- Operator face and rear wall of a control cabinet in a dusty packing hall.
- Datum: floor, cabinet's middle plane and the robot's vertical axis, which runs through the cabinet 730 mm in front of its rear wall.
- The cabinet's deck is at 144 mm. Its side walls are 567 mm apart inside. Their edges rise at 730 mm from the axis to a height of 750, slope to 490 mm at 1115, then run level. The roof sheet ends at 455 mm.
- To carry on the slope: a touch panel 290 x 210 mm (body 247 x 173, M4 screws on 272 x 194), four buttons with 30 mm heads and an emergency stop of 40 mm, all on 22 mm threads.
- To carry at the rear: a filter fan 150 mm square (body 116 mm, M4 on 134 square), an air service unit of 0.8 kg on two M4 40 mm apart, and main switch, mains gland and air inlet on 22 mm threads.
- The fan's air needs a way through.
- 150 a year.

One sheet can follow the side walls from deck to roof, so slope and rear wall are a single piece of 1.52 mm DC01, laser-cut flat with every opening and bent twice. That leaves no seam under the operator's hands where dust could enter. The inside bend radius is 3 mm.

The slope is 437 mm long. The screen's centre sits 160 mm below its top edge and the buttons 340 mm below, which keeps a hand on the buttons clear of the screen. The emergency stop is 110 mm from the next button, while the others are 70 to 80 mm apart, so it is found without looking.

At the rear the fan sits low, at 330 mm. Its air leaves through an exit filter 150 mm square above it, centred at 600 mm, on a hole of 118 mm and four of 4.5 mm on 134 square, as for the fan. Plain slots would need no bought part, but fourteen of 240 x 6 mm would leave about 200 cm² open, and the hall's dust would get in whenever the fan stands. The filter's hole gives 109 cm², as much as the fan's own. The cabinet's designer is asked to add the filter to the parts list, with four M4 x 8 screws. Service unit and connections take the other half of the wall.

The model, in FreeCAD:

```python
"""Console."""

import FreeCAD as App
import Part
from FreeCAD import Vector

BASE_LIFT = 25
BEAM = 114.3
DECK_T = 4.76
DECK = BASE_LIFT + BEAM + DECK_T
SKIN = 1.52
SKIN_R = 3
CABINET_W = 570
CABINET_REAR = 730
CABINET_TOP = 1115
SLOPE_TOP = 490
SLOPE_LOW = 750
ROOF_SEAM = 455
PANEL_THREAD = (22, 1.5)
SCREEN_CUT = (250, 176)
SCREEN_SCREWS = (272, 194)
SCREEN_AT = 160
BUTTONS_AT = 340
BUTTONS = {"Release button": -200, "Start button": -120, "Stop button": -50, "Reset button": 20, "Emergency stop": 130}
FAN_CUT = 118
FAN_SCREWS = 134
FAN_AT = (120, 330)
REAR_FITTINGS = {"Main switch": (-170, 660), "Mains gland": (-200, 210), "Air inlet": (-130, 210)}
REGULATOR_AT = (-50, 380)
REGULATOR_SCREWS = 40
EXIT_AT = (90, 600)   # the exit filter keeps out dust when the fan stands; it has the fan's holes
CLEAR = {3: 3.4, 4: 4.5, 5: 5.5, 6: 6.6, 8: 9, 10: 11, 12: 13.5, 16: 17.5}


def pos(x, y, z=0):
    return App.Placement(Vector(x, y, z), App.Rotation())


def corners_of(dx, dy, z=0.0):
    return [pos(sx * dx / 2, sy * dy / 2, z) for sx in (-1, 1) for sy in (-1, 1)]


def bend(corner, before, after):
    """The outer and inner arc points of a bend between two walls with these outward normals."""
    outer = SKIN_R + SKIN
    centre = corner - (before + after) * (outer / (1 + before.dot(after)))
    ways = [before, (before + after).normalize(), after]
    return [centre + w * outer for w in ways], [centre + w * SKIN_R for w in ways]


def folded():
    """The section of the bent sheet."""
    y = -INSIDE_W / 2
    rear, roof = Vector(1, 0, 0), Vector(0, 0, 1)
    slope = Vector(CABINET_TOP - SLOPE_LOW, 0, CABINET_REAR - SLOPE_TOP).normalize()
    low_outer, low_inner = bend(Vector(CABINET_REAR, y, SLOPE_LOW), rear, slope)
    top_outer, top_inner = bend(Vector(SLOPE_TOP, y, CABINET_TOP), slope, roof)
    foot_outer = Vector(CABINET_REAR, y, DECK)
    foot_inner = Vector(CABINET_REAR - SKIN, y, DECK)
    seam_outer = Vector(ROOF_SEAM, y, CABINET_TOP)
    seam_inner = Vector(ROOF_SEAM, y, CABINET_TOP - SKIN)
    curves = [
        Part.LineSegment(foot_outer, low_outer[0]),
        Part.Arc(*low_outer),
        Part.LineSegment(low_outer[2], top_outer[0]),
        Part.Arc(*top_outer),
        Part.LineSegment(top_outer[2], seam_outer),
        Part.LineSegment(seam_outer, seam_inner),
        Part.LineSegment(seam_inner, top_inner[2]),
        Part.Arc(*top_inner[::-1]),
        Part.LineSegment(top_inner[0], low_inner[2]),
        Part.Arc(*low_inner[::-1]),
        Part.LineSegment(low_inner[0], foot_inner),
        Part.LineSegment(foot_inner, foot_outer),
    ]
    return Part.Face(Part.Wire([c.toShape() for c in curves]))


def drills(places, diameter, depth):
    """Cutters for holes that go in along each place's -z."""
    cutter = Part.makeCylinder(diameter / 2, depth + 2, Vector(0, 0, -depth - 1))
    return [cutter.transformed(p.toMatrix()) for p in places]


INSIDE_W = CABINET_W - 2 * SKIN
SLOPE = App.Placement(
    Vector(SLOPE_TOP, 0, CABINET_TOP),
    App.Rotation(
        Vector(0, 1, 0),
        Vector(SLOPE_TOP - CABINET_REAR, 0, CABINET_TOP - SLOPE_LOW),
        Vector(CABINET_TOP - SLOPE_LOW, 0, CABINET_REAR - SLOPE_TOP),
        "ZXY",
    ),
)   # y runs up the slope
REAR = App.Placement(Vector(CABINET_REAR, 0, 0), App.Rotation(Vector(0, 1, 0), Vector(0, 0, 1), Vector(1, 0, 0), "ZXY"))
SCREEN_PLACE, FAN_PLACE, EXIT_PLACE = SLOPE * pos(0, -SCREEN_AT), REAR * pos(*FAN_AT), REAR * pos(*EXIT_AT)
REGULATOR_PLACE = REAR * pos(*REGULATOR_AT)
REGULATOR_HOLES = [pos(side * REGULATOR_SCREWS / 2, 0) for side in (-1, 1)]
PANEL_FITTINGS = {**{name: SLOPE * pos(y, -BUTTONS_AT) for name, y in BUTTONS.items()}, **{name: REAR * pos(*at) for name, at in REAR_FITTINGS.items()}}


def make_console():
    """The slope with screen and buttons, and the rear wall with fan and exit filter."""
    console = folded().extrude(Vector(0, INSIDE_W, 0))
    width, height = SCREEN_CUT
    screen = Part.makeBox(width, height, SKIN + 2, Vector(-width / 2, -height / 2, -SKIN - 1))
    upright = [e for e in screen.Edges if e.BoundBox.ZLength > SKIN]
    screen = screen.makeFillet(2, upright)
    cutters = [screen.transformed(SCREEN_PLACE.toMatrix())]
    cutters += drills([FAN_PLACE, EXIT_PLACE], FAN_CUT, SKIN)
    cutters += drills([SCREEN_PLACE * p for p in corners_of(*SCREEN_SCREWS)] + [place * p for place in (FAN_PLACE, EXIT_PLACE) for p in corners_of(FAN_SCREWS, FAN_SCREWS)], CLEAR[4], SKIN)
    cutters += drills([REGULATOR_PLACE * p for p in REGULATOR_HOLES], CLEAR[4], SKIN)
    cutters += drills(PANEL_FITTINGS.values(), PANEL_THREAD[0] + 0.5, SKIN)
    return console.cut(cutters)


result = make_console()
Part.show(result)
```
